General-purpose blade of a pocket knife, with a clipped point. Datum: pivot axis; open, X to the point, Y to the spine, mm.

- Pivot pin 2.46; well 2.4 wide, side play 0.03 to 0.1.
- Back spring presses the tang with 120 N. Open, its inside face lies 3.2 from the pivot, its end face 4 beyond, its back 6 from the pivot. It may be pushed out 1 at most, and must drive the blade home both ways.
- Travel 170°. Shut, X lies 4° above the line to the far pivot. Along that line the spring's inside is 3.6 below at 11.6, and 3.3 below at 35.5; a wall stands at 68.2. The handle's rim is 3.5 above.
- The point must be hidden when shut and the edge clear of the spring.
- Nail access on the −Z face.
- Edge at least 45; 100 N at mid-edge.
- Wet use, home sharpening.
- 100,000 a year.

Wet use and home sharpening point to 420 stainless steel at about 55 HRC. The blade is blanked, its tang shaved, the hole reamed to 2.5 mm, then nicked, hardened and ground to 2.36 mm, for 0.04 mm of play.

The tang is the cam. Its flat lies 3.2 mm from the pivot and its round end 4.0 mm, so the spring lifts 0.8 mm. The flat falls away 0.3 mm toward the shoulder. The spring then bears behind the pivot and drives the blade onto its stop.

At mid-edge, 100 N puts about 820 N on the shoulder, 5 mm from the pivot. That is 174 MPa on the contact.

The kick lands on the spring and holds the edge about 1.6 mm or more clear. The point is 66.9 mm from the pivot, short of the wall and 1.6 mm below the rim. The edge is about 53 mm long.

A 5° flat grind each side leaves 0.4 mm behind the edge and about 2.2 mm at the widest spine. It meets the tang in a 1.5 mm radius. The crescent nick is 0.8 mm deep.

The part in FreeCAD (millimetres):

```python
"""Clip blade."""

import FreeCAD as App
import Part
from FreeCAD import Vector
from math import cos, radians, sin, sqrt, tan

PIVOT_TO_BACK = 6  # and to each spine, so that an open blade is flush with the back
BACK_RISE = 6  # degrees at the blade's end of the serpentine back
TANG_T = 2.36  # tangs and the springs' arms, which run with 0.04 of side play
PIN_HOLE = 2.5
SHOULDER = 4  # from the pivot to the open stop
SPRING_TIP = 2.8  # depth of a spring's end, and height of the shoulder
TANG_FLAT = PIVOT_TO_BACK - SPRING_TIP
LIFT = 0.8  # the tang's round end pushes the spring this far out of the back
HEEL_R, HEEL_LAND = 1, 1.5  # open or shut, the spring bears behind the pivot only and drives the blade onto its stop
FLAT_RELIEF, WAIST = 0.3, (2.5, -2.4)  # the tang falls away toward the shoulder, and between heel and kick
KICK_R, SHOULDER_R, WAIST_R = 0.6, 0.8, 3
SHUT = 4
KICK, CHOIL, HEEL, BELLY, TIP = (11.6, -4.5), (13.4, -2.1), (14.6, -2.9), (50, -5.1), (66.8, -2.7)
SPINE = (40.3, 6)
GRIND, BEHIND = 5, 0.4
NICK = (29.2, 4.6, -1, 0.8)
EDGE_ANGLE, EDGE_LAND = 18, 0.01  # the honed bevel, a side
GRIND_W = 11.5  # the flat grind runs out beyond the widest spine
PLUNGE, PLUNGE_R = 1, 1.5  # the grind starts this far past the choil, and sweeps up to the tang in a radius
NICK_R, NICK_W, NICK_TILT = 55, 3, 15

TRAVEL = 180 - BACK_RISE - SHUT


def belly_arc():
    """The arc from the belly to the point, tangent to the straight of the edge."""
    belly, tip = Vector(*BELLY), Vector(*TIP)
    way = (belly - Vector(*HEEL)).normalize()
    chord = tip - belly
    length = chord.Length
    bisector = way + chord * (1 / length)
    middle = belly + bisector * (length / bisector.Length**2)
    return Part.Arc(belly, middle, tip).toShape()


def cutting_edge(start, run_out=1):
    """The line of the edge, from x = start to the point, and on by run_out."""
    slope = (BELLY[1] - HEEL[1]) / (BELLY[0] - HEEL[0])
    heel = Vector(start, HEEL[1] + (start - HEEL[0]) * slope)
    belly = belly_arc()
    way = belly.tangentAt(belly.LastParameter)
    tip = Vector(*TIP)
    return Part.Wire([
        Part.makeLine(heel, Vector(*BELLY)),
        belly,
        Part.makeLine(tip, tip + way * run_out),
    ])


def shut_point(x):
    """A point of the tang's flat, turned to where it lies when the blade is shut."""
    a = radians(TRAVEL)
    return (x * cos(a) - TANG_FLAT * sin(a), x * sin(a) + TANG_FLAT * cos(a))


def blade_blank():
    """The tang is a cam: a heel and a shoulder for open, a round end for the swing, a heel and a kick for shut."""
    cam_r = TANG_FLAT + LIFT
    open_corner = (-sqrt(cam_r**2 - TANG_FLAT**2), TANG_FLAT)
    shut_corner, land = shut_point(-open_corner[0]), shut_point(HEEL_LAND)
    nook = (SHOULDER, TANG_FLAT - FLAT_RELIEF)
    rounds = [
        (nook, SHOULDER_R),
        (open_corner, HEEL_R),
        (shut_corner, HEEL_R),
        (WAIST, WAIST_R),
        (KICK, KICK_R),
        (CHOIL, KICK_R),
    ]
    top = [TIP, SPINE, (SHOULDER, PIVOT_TO_BACK), nook, (-HEEL_LAND, TANG_FLAT), open_corner]
    bottom = [shut_corner, land, WAIST, KICK, CHOIL, HEEL, BELLY]
    cam = Part.Arc(Vector(*open_corner), Vector(-cam_r, 0), Vector(*shut_corner)).toShape()
    outline = Part.Wire(
        Part.makePolygon([Vector(*p) for p in top]).Edges
        + [cam]
        + Part.makePolygon([Vector(*p) for p in bottom]).Edges
        + [belly_arc()]
    )
    outline.translate(Vector(0, 0, -TANG_T / 2))
    blank = Part.Face(outline).extrude(Vector(0, 0, TANG_T))
    for (x, y), radius in rounds:
        corner = Vector(x, y, 0)
        edge = min(blank.Edges, key=lambda e: (e.CenterOfMass - corner).Length)
        blank = blank.makeFillet(radius, [edge])
    return blank


def bevel_cut(line, thickness, angle):
    """What a bevel takes off the upper side of the blade."""
    slope = [(d, thickness / 2 + d * tan(radians(angle))) for d in (-1, GRIND_W)]
    first = line.Edges[0]
    origin = first.valueAt(first.FirstParameter)
    way = first.tangentAt(first.FirstParameter)
    up = Vector(0, 0, 1)
    inward = up.cross(way)
    corners = [*slope, (GRIND_W, GRIND_W), (-1, GRIND_W), slope[0]]
    profile = Part.makePolygon([origin + inward * d + up * z for d, z in corners])
    return line.makePipeShell([profile], True, False, 1)


def nick_plane():
    """The ledge that the nail pulls on: origin at its deepest point, Z toward the spine."""
    x, y, face, depth = NICK
    flat = cutting_edge(CHOIL[0]).distToShape(Part.Vertex(x, y, 0))[0] * tan(radians(GRIND))
    half = BEHIND / 2 + flat
    return App.Placement(
        Vector(x, y, face * (half - depth)),
        App.Rotation(Vector(1, 0, 0), -90 - face * NICK_TILT),
    )


start = CHOIL[0] + PLUNGE
flat = bevel_cut(cutting_edge(start - PLUNGE_R), BEHIND, GRIND)
plunge_face = min(flat.Faces, key=lambda f: f.CenterOfMass.x)
plunge_edge = min(plunge_face.Edges, key=lambda e: e.CenterOfMass.z)
flat = flat.makeFillet(PLUNGE_R, [plunge_edge])
honed = bevel_cut(cutting_edge(start), EDGE_LAND, EDGE_ANGLE)

blade = blade_blank().cut(Part.makeCylinder(PIN_HOLE / 2, 2 * TANG_T, Vector(0, 0, -TANG_T)))
for bevel in (flat, honed):
    blade = blade.cut(bevel).cut(bevel.mirror(Vector(0, 0, 0), Vector(0, 0, 1)))

nick = Part.makeCylinder(NICK_R, NICK_W, Vector(0, -NICK[2] * NICK_R, -NICK_W))
nick.Placement = nick_plane()

result = blade.cut(nick)
Part.show(result)
```
